A prosthetic forearm carries its lithium pack on a shelf inside. This cover holds the pack there and protects it when it is handled outside the arm.
- Shelf: flat, at z = 0. A foam pad 1 mm thick lies on it under the pack.
- Pack: 30 × 42 × 12.5 mm (x, y, z), centred on the datum, edges rounded to 1.5 mm, 36 g.
- Leads leave toward −x, between y = 1 and 9.
- Two 2 × 6 mm tapping screws into the shelf at x = ±18.8, y = −3, driven from above.
- Cover and pack come out together through a window 47 mm wide in x.
- The pack must not rattle or meet sharp edges.
- Indoors, beside warm electronics; 20 a year.

The load is only a 36 g pack, so the cover can be thin: PETG, printed solid on its roof, with support under the ears and 1.2 mm walls. The inside is 30.4 by 42.4 mm, 0.2 mm clear of the pack on each side. The roof's underside lies at 13.5 mm, the height of pack and foam together, so the roof alone wouldn't press on the pack: one that is slightly thin would rattle, and any pack could drop out of the cover once it is off the shelf. The pack is therefore stuck to the roof with double-sided tape 0.3 mm thick, which presses the foam to 0.7 mm and keeps pack and cover together. Prising a lithium pack off its tape can damage a cell, so a worn pack is replaced together with its cover. The underside stays open, 0.7 mm inside the rim, so outside the arm the cover is set down on a flat, clean surface.

The roof's outer edges are chamfered by 1.2 mm. That would thin the corner to 0.85 mm, so the pocket steps in by 0.4 mm over its last 0.6 mm and keeps 1.1 mm there. The pack's rounded edges leave room for the step while the pack is centred, but after 0.1 mm of its 0.2 mm side play it would meet the step's sharp edge. The tape lowers the pack by 0.3 mm, which keeps it 0.1 mm clear of that edge even when it lies against the wall.

Two ears, 2 mm thick, take the screws with 2.3 mm holes. They make the cover 42.8 mm wide, which passes the window. An opening 8 mm wide and 8 mm high in one side lets the leads out, and being open at the bottom it lets the cover drop over a wired pack.

The model, in build123d:

```python
"""Battery case."""

import math
from build123d import *

CLEAR = 2.3
BATTERY = (30, 42, 12.5)
BATTERY_EDGE = 1.5
PAD_T = 1
CASE_WALL, CASE_PLAY, CASE_EAR, CASE_EAR_D, CASE_EAR_T = 1.2, 0.2, (18.8, -3), 5.2, 2  # the battery's case


def belt(plane, *wheels):
    """The outline that runs counter-clockwise round circles (u, v, radius): a negative radius is a hollow, none a sharp corner."""
    wheels = [(Vector(w[0], w[1]), w[2] if len(w) > 2 else 0) for w in wheels]
    runs = []
    for (a, ra), (b, rb) in zip(wheels, wheels[1:] + wheels[:1]):
        out = (b - a).normalized().rotate(Axis.Z, -math.degrees(math.acos((ra - rb) / (b - a).length)))
        runs.append((a + out * ra, b + out * rb))
    with BuildSketch(plane) as sketch:
        with BuildLine():
            for (start, end), (onward, _) in zip(runs, runs[1:] + runs[:1]):
                Line(start, end)
                if (onward - end).length > 1e-6:
                    TangentArc(end, onward, tangent=end - start)
        make_face()
    return sketch.sketch


def rounded(plane, *corners):
    """A polygon, counter-clockwise, through corners (u, v) or (u, v, radius)."""
    points, wheels = [Vector(c[0], c[1]) for c in corners], []
    for before, here, after, corner in zip(points[-1:] + points, points, points[1:] + points[:1], corners):
        back, on = (before - here).normalized(), (after - here).normalized()
        radius = corner[2] if len(corner) > 2 else 0
        centre = here + (back + on) * (radius / on.cross(back).length) if radius else here
        wheels.append((centre.X, centre.Y, math.copysign(radius, on.cross(back).Z)))
    return belt(plane, *wheels)


def section(z, width, y0, y1, radius):
    return rounded(Plane.XY.offset(z), (-width / 2, y0, radius), (width / 2, y0, radius), (width / 2, y1, radius), (-width / 2, y1, radius))


def block(x, y, z, mode=Mode.ADD, at=Location()):
    with Locations(at * Pos(sum(x) / 2, sum(y) / 2, sum(z) / 2)):
        Box(abs(x[1] - x[0]), abs(y[1] - y[0]), abs(z[1] - z[0]), mode=mode)


def peg(at, diameter, z, mode=Mode.ADD):
    with Locations(at * Pos(0, 0, sum(z) / 2)):
        Cylinder(diameter / 2, abs(z[1] - z[0]), mode=mode)


def bore(at, diameter, z):
    peg(at, diameter, z, Mode.SUBTRACT)


CASE_EARS = [Pos(side * CASE_EAR[0], CASE_EAR[1], 0) for side in (-1, 1)]


def case_outline(z, grow):
    """Round the battery."""
    return section(z, BATTERY[0] + 2 * grow, -BATTERY[1] / 2 - grow, BATTERY[1] / 2 + grow, BATTERY_EDGE + grow)


height = PAD_T + BATTERY[2]  # tape 0.3 thick holds the pack under the roof, and presses the foam by as much
with BuildPart() as case:
    extrude(case_outline(0, CASE_PLAY + CASE_WALL), height + CASE_WALL, dir=(0, 0, 1))
    chamfer(case.edges().group_by(Axis.Z)[-1], CASE_WALL)
    extrude(belt(Plane.XY, *[(at.position.X, at.position.Y, CASE_EAR_D / 2) for at in CASE_EARS]), CASE_EAR_T, dir=(0, 0, 1))
    extrude(case_outline(0, CASE_PLAY), height - 0.6, dir=(0, 0, 1), mode=Mode.SUBTRACT)
    extrude(case_outline(0, CASE_PLAY - 0.4), height, dir=(0, 0, 1), mode=Mode.SUBTRACT)
    block((-20, 0), (1, 9), (0, 8), Mode.SUBTRACT)  # for the leads
    for at in CASE_EARS:
        bore(at, CLEAR, (0, CASE_EAR_T))

result = case.part
```
